The emergency stop of an outdoor robot needs a housing on its mast. Heights count from the hood's top, depths from the mast's axis.

- Mast: 60 mm square tube, right through the cover. M3 threads in its rear face at 23 and 75 mm. The cover slides on from above and hides the gap in the hood, which is 65 mm square.
- Stop button: upright, 74 mm behind the axis, on a surface at 223 mm. Neck 22 mm, 48 mm deep below, mushroom 40 mm. Its 6 mm lead enters from the right at 123 mm through a grommet for a 16 mm hole.
- The camera's drive starts at 293 mm and reaches 42 mm behind the axis.
- A plate on the front and another on the rear, each on four 2.9 mm tapping screws at ±32 and ±39 mm round height 173. The rear one gives access to the button's wiring.
- Rain; a slap on the button of 150 N. 20 a year.

A sleeve, a box and a tail for the button make one hollow piece, which a folder could not close and which 20 a year cannot justify a mould for. PA12 powder prints it in one go, with 3 mm walls.

The sleeve is 88 mm wide and stands on the hood. The mast's passage is 61.2 mm square, so floor and top guide the cover and the two M3 screws only keep it there. They pass through 12 mm posts that reach the mast's rear face.

The tail runs 104 mm back. The mushroom's front edge is then 54 mm behind the axis, clear of the drive above, and a hand can strike from the top. A slap goes into the tail's side walls, which are 116 mm high and carry it forward to the sleeve.

A window of 52 × 68 mm in the rear lets a spanner reach the button's nut. A 4 mm hole under the button drains what leaks in.

The model, in CadQuery:

```python
"""Mast cover. A sleeve, a ledge, and the box whose tail carries the stop button; its origin is on the hood."""

import cadquery as cq

SIDES = (1, -1)
SHELL = 3  # wall of printed covers
CLEAR = {3: 3.4, 4: 4.5, 5: 5.5, 6: 6.6, 8: 9, 10: 11}
PILOT = {2.9: 2.3, 4.2: 3.3}  # holes for tapping screws
GROMMET = 16
HOOD_TOP = 627
MAST = 60
MAST_CORNER = 4
COVER_X, COVER_REAR, LEDGE_Z, BOX_X, BOX_FRONT, BOX_BOTTOM, BOX_TOP = 44, 46, 718, 48, -68, 734, 850
COVER_SCREWS = (650, 702)
MAST_LABEL_Z = 800
MAST_LABEL_SCREWS = [(x * 32, z * 39) for x in SIDES for z in SIDES]
CONSOLE_X, CONSOLE_REAR, STOP_BUTTON, STOP_LEAD_Z = 44, 104, (0, 74), 750  # the stop button stands on the box's tail, behind the mast


def block(x, front, rear, z0, z1, r):
    """A block from -x to x with rounded upright edges."""
    return (
        cq.Workplane("XY", origin=(0, (front + rear) / 2, z0 - HOOD_TOP))
        .rect(2 * x, rear - front)
        .extrude(z1 - z0)
        .edges("|Z")
        .fillet(r)
    )


steps = [
    (COVER_X, -COVER_X, COVER_REAR, HOOD_TOP, BOX_BOTTOM + 6, 8),
    (BOX_X + 1, -60, COVER_REAR, LEDGE_Z, LEDGE_Z + 10, 8),
    (BOX_X, BOX_FRONT, COVER_REAR, BOX_BOTTOM, BOX_TOP, 8),
    (CONSOLE_X, 0, CONSOLE_REAR, BOX_BOTTOM, BOX_TOP, 5),
]
mast, label = MAST / 2 + 0.6, MAST_LABEL_Z - HOOD_TOP

part = block(*steps[0])
for step in steps[1:]:
    part = part.union(block(*step).faces("|Z").edges().chamfer(2))
for x, front, rear, z0, z1, r in steps:
    part = part.cut(block(x - SHELL, front + SHELL, rear - SHELL, z0 + SHELL, z1 - SHELL, r - SHELL))

part = part.cut(block(mast, -mast, mast, HOOD_TOP, BOX_TOP, MAST_CORNER))

# cover screws
screws = cq.Workplane("XZ", origin=(0, COVER_REAR, 0)).pushPoints([(0, z - HOOD_TOP) for z in COVER_SCREWS])
depth = COVER_REAR - MAST / 2
part = part.union(screws.circle(12 / 2).extrude(depth)).cut(screws.circle(CLEAR[3] / 2).extrude(depth))

# window behind the rear label
window = (
    cq.Workplane("XZ", origin=(0, CONSOLE_REAR, label))
    .rect(2 * 26, 2 * 34)
    .extrude(SHELL)
    .edges("|Y")
    .fillet(4)
)
part = part.cut(window)

# label screws, front and rear
for y, depth in ((BOX_FRONT, -9), (CONSOLE_REAR, 9)):
    screws = cq.Workplane("XZ", origin=(0, y, label)).pushPoints(MAST_LABEL_SCREWS)
    part = part.union(screws.circle(8 / 2).extrude(depth)).cut(screws.circle(PILOT[2.9] / 2).extrude(depth))

# stop button, drain and lead
part = part.cut(cq.Workplane("XY", origin=(*STOP_BUTTON, BOX_TOP - HOOD_TOP)).circle(22.5 / 2).extrude(-SHELL))
part = part.cut(cq.Workplane("XY", origin=(*STOP_BUTTON, BOX_BOTTOM - HOOD_TOP)).circle(4 / 2).extrude(SHELL))
part = part.cut(
    cq.Workplane("YZ", origin=(CONSOLE_X, STOP_BUTTON[1], STOP_LEAD_Z - HOOD_TOP)).circle(GROMMET / 2).extrude(-SHELL)
)

result = part
```
